Sprung bridges carry current from a fixed busbar terminal to the plug-in bar of a 3,200 A breaker. Twenty-four share each joint, twelve above and twelve below, at 6.6 mm pitch. A breaker holds 144, so 288,000 are needed a year.

Datum: the terminal's front end and mid-plane; y rearward, z outward.

- Terminal: 30 thick, from y 0, with a 1.5 mm chamfer.
- Plug-in bar: 30 thick, its flat faces ending at y −16; its nose tapers to 27.1 at y −12. It comes and goes along y.
- A 2 mm steel web, centred at y −9, reaches z 19.4. It must keep the bridge in line and stop it when the bar has left, with the mouth still open to the nose.
- A spring at y −8 gives each bridge 80 N; it is 11 long, with its outer end at z 38.
- Room from y −33 to 20.

At 288,000 a year this has to be a flat blank: 6 mm copper ETP, stamped, tumbled to round the edges, and silvered. The 6.6 pitch leaves 0.6 mm between neighbours.

Two pads at z 15 touch the bar at about y −26 and the terminal at about y 10. The spring at y −8 lies midway, so each pad gets 40 N. Between the pads the edge is relieved by 2 mm, so that nothing else touches.

A notch fits over the web and keeps the finger in place lengthwise. Its floor is at z 20, 0.6 above the web. When the bar leaves, the finger drops those 0.6 mm and its front pad sinks by about 1.2. The mouth stays near 27.5 mm, just wider than the 27.1 nose, and the sloped front end helps the bar in.

The back is at z 27, as the spring's length asks. Above the notch 7 x 6 = 42 mm² remain: 133 A gives 3.2 A/mm².

The model, in CadQuery:

```python
"""Bridge finger. Bears on the stab and on the terminal; its notch lands on the cage's web only when the stab has left."""

import cadquery as cq

BAR_T = 30
FINGER_T = 6
BRIDGE_BACK = 27
BRIDGE_NOTCH = 20
CAGE_WEB_Y = -9

z, y = BAR_T / 2, CAGE_WEB_Y
result = (
    cq.Workplane("YZ")
    .polyline([
        (-32, z + 2.5), (-29, z), (-24, z), (-20, z + 2),
        (y - 3, z + 2), (y - 1.1, BRIDGE_NOTCH), (y + 1.1, BRIDGE_NOTCH), (y + 3, z + 2),
        (4, z + 2), (8, z), (13, z), (18, z + 3),
        (18, BRIDGE_BACK), (-32, BRIDGE_BACK),
    ])
    .close()
    .extrude(FINGER_T / 2, both=True)
    .edges("|X and (<Z or >Z)")
    .fillet(3)
)
```
